We need 500 small pointers a year for the swivel joint of a grinding head. Each marks the head's angle against a degree scale.

The pointer lies on the upright rim of a round cast foot, 88 mm in diameter. The rim is plain for 15 mm above the foot's lower edge. Just below that edge, with a gap of 0.2 mm, is the scale: also 88 mm in diameter, with marks 0.77 mm apart. The reading must be clear to one mark.

The foot has two 1.9 mm holes for drive rivets, 5 mm above the lower edge and 12.6 mm apart along the curve, one on each side of the reading line. The rivets have 2 mm shanks and 3.6 mm heads. The scale is zeroed to the pointer afterwards, so the pointer's own position need not be exact. It carries no load, but it sees grinding dust, oil and rags.

Nothing loads this part, so thin sheet is enough. I laser-cut it from 0.8 mm aluminium 5052-H32, which does not rust, and roll it to an inside diameter of 88 mm so that it lies flat on the rim.

The body is 19 mm wide. A nose 6 mm wide drops 2 mm from it to the foot's lower edge, right above the marks. An index line 0.15 mm wide runs 6 mm up from the tip. With marks 0.77 mm apart, it shows clearly which one is meant.

The two holes are 2.5 mm for 2 mm rivets. That takes up small errors in pitch after rolling, and the 3.6 mm heads still cover them. The play does no harm, since the scale is zeroed later. The body is 6 mm high with the holes in its middle, which leaves 1.75 mm of metal above and below each. The body's corners are rounded to 0.9 mm so that they do not catch a rag.

The model, in CadQuery:

```python
"""Swivel pointer."""

from math import cos, degrees, radians, sin
import cadquery as cq

BASE_RING = (88, 78, 12)
POINTER_W, POINTER_H, POINTER_T, POINTER_NOSE, POINTER_HOLE, RIVET_PITCH = 19, 8, 0.8, (6, 2), 2.5, 12.6
RIVET_Z = 5
FOOT_D = BASE_RING[0]


def polar(r, angle, *z):
    return (r * cos(radians(angle)), r * sin(radians(angle)), *z)


def radial(r, angle, z):
    return cq.Plane(origin=polar(r, angle, z), normal=polar(1, angle, 0))


def rivet_places(d):
    """The two rivets of a pointer on a round face about z: the pointer looks along +x, its nose at z = 0."""
    return [radial(d / 2, side * degrees(RIVET_PITCH / d), RIVET_Z) for side in (-1, 1)]


def pointer_outline():
    """The flat pointer: x across, y from its nose."""
    w, (nose_w, nose_h) = POINTER_W / 2, POINTER_NOSE
    half = [(nose_w / 2, 0), (nose_w / 2, nose_h), (w, nose_h), (w, POINTER_H)]
    points = [*half, *[(-x, y) for x, y in half[::-1]]]
    return cq.Sketch().polygon([*points, points[0]]).vertices("not <Y").fillet(0.9)


d = FOOT_D

pointer = (
    cq.Workplane("XY")
    .circle(d / 2 + POINTER_T)
    .circle(d / 2)
    .extrude(POINTER_H)
    .intersect(cq.Workplane("YZ").placeSketch(pointer_outline()).extrude(d))
)
for place in rivet_places(d):
    pointer = pointer.cut(cq.Workplane(place).workplane(offset=-1).circle(POINTER_HOLE / 2).extrude(3))
pointer = pointer.cut(
    cq.Workplane("XY", origin=(d / 2 + POINTER_T, 0, 0)).box(0.6, 0.15, RIVET_Z + 1, centered=(True, True, False))
)

result = pointer
```
